Links a winch's drive shaft to its hand grip.

- Datum: the shaft's axis, and the seat face that the arm lies on.
- Shaft: 13.9 mm round with two flats 9 mm apart, parallel to the arm. An M12 nut, 18 mm across flats, clamps the arm and needs a socket.
- The seat has two lips 25.6 mm apart, reaching 15.5 mm either side of the axis. The arm drops between them.
- Grip spindle: an M8 stud, parallel to the shaft and 182 mm from it. Its mounting face on the arm is parallel to the arm's outer face at the shaft, and 19 mm farther out.
- Hand force: 158 N, centred 55 mm outside the spindle's mounting face.
- The free circle about the shaft has a radius of 225 mm.
- 60,000 a year, used in salt water.

Flat S355, 4.76 mm thick, is pierced, trimmed and bent in the press, then zinc plated. The width is 25 mm, which fits between the lips, and tapers to 21 mm at the grip.

At the shaft's hole the hand bends the arm with 158 × 0.182 = 29 N m. The section left there has a modulus of 471 mm³, so the stress is 61 MPa. The force also acts 76 mm from the arm's mid-plane there, and twists the full section next to the hole to about 70 MPa.

Two bends of 36 degrees make the 19 mm offset. The first begins 22.5 mm from the shaft, which leaves flat metal for the seat's lips and for a socket on the nut. The inside radius is 9 mm, nearly twice the thickness.

The arm ends 19 mm past each hole, so it sweeps 201 mm. Its four corners are rounded.

The model, in CadQuery:

```python
"""Crank arm."""

from math import radians, tan
import cadquery as cq

BUSH_BORE = 14
JOURNAL_D = BUSH_BORE - 0.1
CRANK_FLATS = 9
CRANK_R = 182
ARM_T, ARM_W, ARM_TIP_W, ARM_HEEL, ARM_NOSE, ARM_CORNER = 4.76, 25, 21, 19, 19, 9
ARM_BEND_AT, ARM_BEND, ARM_BEND_R, ARM_OFFSET = 27, 36, 9, 19
M8_HOLE = 8.2


def double_d(diameter, flats, height):
    return (
        cq.Workplane("XY")
        .circle(diameter / 2)
        .extrude(height)
        .intersect(cq.Workplane("XY").box(2 * diameter, flats, 2 * height))
    )


def crank_hole(height):
    return double_d(JOURNAL_D + 0.15, CRANK_FLATS + 0.15, height)


ARM_RAMP_END = ARM_BEND_AT + ARM_OFFSET / tan(radians(ARM_BEND))


def arm_outline(height):
    """Plan of the arm."""
    taper, nose = ARM_RAMP_END + 8, CRANK_R + ARM_NOSE
    side = [(-ARM_HEEL, ARM_W / 2), (taper, ARM_W / 2), (nose, ARM_TIP_W / 2)]
    return (
        cq.Workplane("XY")
        .polyline([(x, -y) for x, y in side] + side[::-1])
        .close()
        .extrude(height)
        .edges("|Z and (<X or >X)")
        .fillet(ARM_CORNER)
    )


lean, inner, outer, nose = ARM_T * tan(radians(ARM_BEND / 2)), ARM_BEND_R, ARM_BEND_R + ARM_T, CRANK_R + ARM_NOSE
corners = [
    (-ARM_HEEL, 0, 0),
    (ARM_BEND_AT, 0, outer),
    (ARM_RAMP_END, ARM_OFFSET, inner),
    (nose, ARM_OFFSET, 0),
    (nose, ARM_OFFSET + ARM_T, 0),
    (ARM_RAMP_END - lean, ARM_OFFSET + ARM_T, outer),
    (ARM_BEND_AT - lean, ARM_T, inner),
    (-ARM_HEEL, ARM_T, 0),
]
arm = cq.Workplane("XZ").polyline([c[:2] for c in corners]).close().extrude(ARM_W, both=True)
for x, z, radius in corners:
    if radius:
        arm = arm.edges(cq.selectors.NearestToPointSelector((x, 0, z))).fillet(radius)

height = ARM_OFFSET + ARM_T
arm = (
    arm.intersect(arm_outline(height))
    .cut(crank_hole(height))
    .cut(cq.Workplane("XY").center(CRANK_R, 0).circle(M8_HOLE / 2).extrude(height))
)

result = arm
```
